- Hangs a spring cylinder in its cradle, so that it can rock while it pulls on a robot's arm.
- The cylinder is a steel tube, 219 mm outside with a 7 mm wall. Datum: its axis, at the height of the pivots.
- Two fixed pins of 40 mm lie on one line across the tube. Their tips are 115 mm from its axis. At 130.1 mm from it each pin thickens to a shoulder of 50 mm.
- They stand in ears whose inner faces are 264 mm apart.
- Each pin runs in a lined bush, 40 x 44 x 15.
- Load: up to 30 kN along the tube, shared by both pins. It rocks by up to 15° each way.
- Volume: 60 a year. Indoors, with dust.

The tube's wall is too thin to hold a pivot, so the pull has to go round it. A single collar does that: a ring with two lugs, flame-cut from 60 mm S235 plate and welded to the tube.

Its hole is 219.1 mm, which slides over the tube with 0.1 mm of play. A flame cut through such plate can be 1 mm out or more, and tubes vary too, so the hole is cut small and then bored to 0.1 mm over the tube as measured. The ring is 15 mm wide, enough for a seam all round on both faces.

The lugs are 76 mm wide and measure 260 over their ends, so 2 mm stay free at each ear, but only 0.1 mm at each pin's shoulder. Ends left as flame-cut could keep the pins from seating, so they are cut 3 mm long and milled to 260 +0/-0.2, in one setting with the bores. Both are bored from outside to 44 mm, 16 deep, for the bushes. About 4 mm of steel remain between bore and tube, so no hole opens into the spring room.

Each bush carries 15 kN on 40 x 15 mm, or 25 MPa, which is modest for a lined bush at this slow rocking.

The part in build123d (millimetres):

```python
"""Balancer collar."""

import math
from collections import namedtuple
from build123d import *

Bearing = namedtuple("Bearing", "bore outside width")
stock = 3  # on the machined faces of castings
edge_break = (0.6, 45)
balancer_d = 219
collar_t = 60
collar_w = 260
trunnion_bush = Bearing(40, 44, 15)
FAR = Rot(-90, 0, 0)
NEAR = Rot(90, 0, 0)
Bored = namedtuple("Bored", "frame d depth cored lead", defaults=(edge_break,))


def machine(table):
    """Takes the stock off the faces and out of the bores of the part that is being built."""
    for cut in table:
        plane = Plane(cut.frame)
        if isinstance(cut, Bored):
            chips = Solid.make_cylinder(cut.d / 2, cut.depth + 0.5, plane.offset(-cut.depth))
            deep, angle = cut.lead
            chips = chips.fuse(Solid.make_cone(cut.d / 2, cut.d / 2 + (deep + 0.5) * math.tan(math.radians(angle)), deep + 0.5, plane.offset(-deep)))
        elif isinstance(cut.size, tuple):
            chips = Solid.extrude(rounded_face(*cut.size, 10, plane), plane.z_dir * (stock + 1))
        else:
            chips = Solid.make_cylinder(cut.size / 2, max(cut.spigot, stock) + 1, plane)
            chips = chips.cut(Solid.make_cylinder(cut.inner / 2, cut.spigot + 2, plane)) if cut.spigot else chips
        add(chips, mode=Mode.SUBTRACT)


def rounded_face(w, h, r, plane=Plane.XY):
    face = Face.make_rect(w, h)
    return plane * face.fillet_2d(r, face.vertices())


collar_faces = [Pos(0, side * collar_w / 2, 0) * turn for side, turn in ((1, FAR), (-1, NEAR))]
collar_cuts = [Bored(face, trunnion_bush.outside, trunnion_bush.width + 1, 0) for face in collar_faces]


def collar_sketch(length):
    with BuildSketch() as outline:
        Circle(balancer_d / 2 + 15)
        RectangleRounded(76, length, 6)
        Circle(balancer_d / 2 + 0.05, mode=Mode.SUBTRACT)
    return outline.sketch


with BuildPart() as collar:
    extrude(collar_sketch(collar_w), amount=collar_t / 2, both=True)
    machine(collar_cuts)

result = collar.part
```
